In front of a mower's head a tubular bar bends tall growth over. Each of its two upright legs, 25 mm in diameter, needs a holder on the outer face of a flat steel end plate, with the leg's axis no more than 25 mm from that face. The leg has 8.2 mm holes in its front wall, 18 and 62 mm above its lower end, for M8 clamping bolts that press on its rear wall from inside. Driving into brush can load each leg with up to 1060 N, at which the leg itself starts to bend, about 170 mm above the holder. The bar must come off for transport, and 400 holders a year are wanted.

A round leg that must lift out calls for a sleeve, and stock tube is nearly one already. I saw 78 mm lengths of S235 tube, 35 mm outside with a 4.5 mm wall. The bore is then 26 mm, which leaves the coated 25 mm leg 1 mm of play.

Two 9 mm holes go through the front wall only, at 18 and 62 mm, in line with those in the leg. The M8 bolts pass both front walls and push the leg against the back of the sleeve, which takes up the play. The thick wall also gives a firm seat for nuts welded over the holes.

The push makes a moment of 1060 N × 170 mm = 180 N m at the mouth. The leg tips on the back of the mouth, and the lower bolt holds it 60 mm further down, which makes a couple of about 3.0 kN, or some 80 MPa in the M8 bolt. The tube lies against the end plate along its whole length, so two straight welds hold it, with the leg's axis 17.5 mm out.

CAD program (build123d, mm):

```python
"""Bar socket."""

from functools import cache
from build123d import *

Y = Vector(0, 1, 0)
Z = Vector(0, 0, 1)
CLEAR = {3: 3.4, 4: 4.5, 5: 5.5, 6: 6.6, 8: 9, 10: 11, 12: 13.5, 20: 20.5}  # clearance holes
SOCKET_D = 35
SOCKET_WALL = 4.5
SOCKET_L = 78
SOCKET_BOLTS = (18, 62)


def rod(d, start, way, length, mode=Mode.ADD):
    """A cylinder in the open part."""
    add(Solid.make_cylinder(d / 2, length, Plane(start, z_dir=way)), mode=mode)


def drill(d, starts, way, depth):
    add([Solid.make_cylinder(d / 2, depth, Plane(p, z_dir=way)) for p in starts], mode=Mode.SUBTRACT)


def straight_tube(d, wall, length):
    with BuildPart() as p:
        rod(d, (0, 0, 0), Z, length)
        drill(d - 2 * wall, [(0, 0, 0)], Z, length)
    return p.part


@cache
def make_bar_socket():
    with BuildPart() as p:
        add(straight_tube(SOCKET_D, SOCKET_WALL, SOCKET_L))
        drill(CLEAR[8], [(0, 0, z) for z in SOCKET_BOLTS], Y, SOCKET_D)
    return p.part


result = make_bar_socket()
```
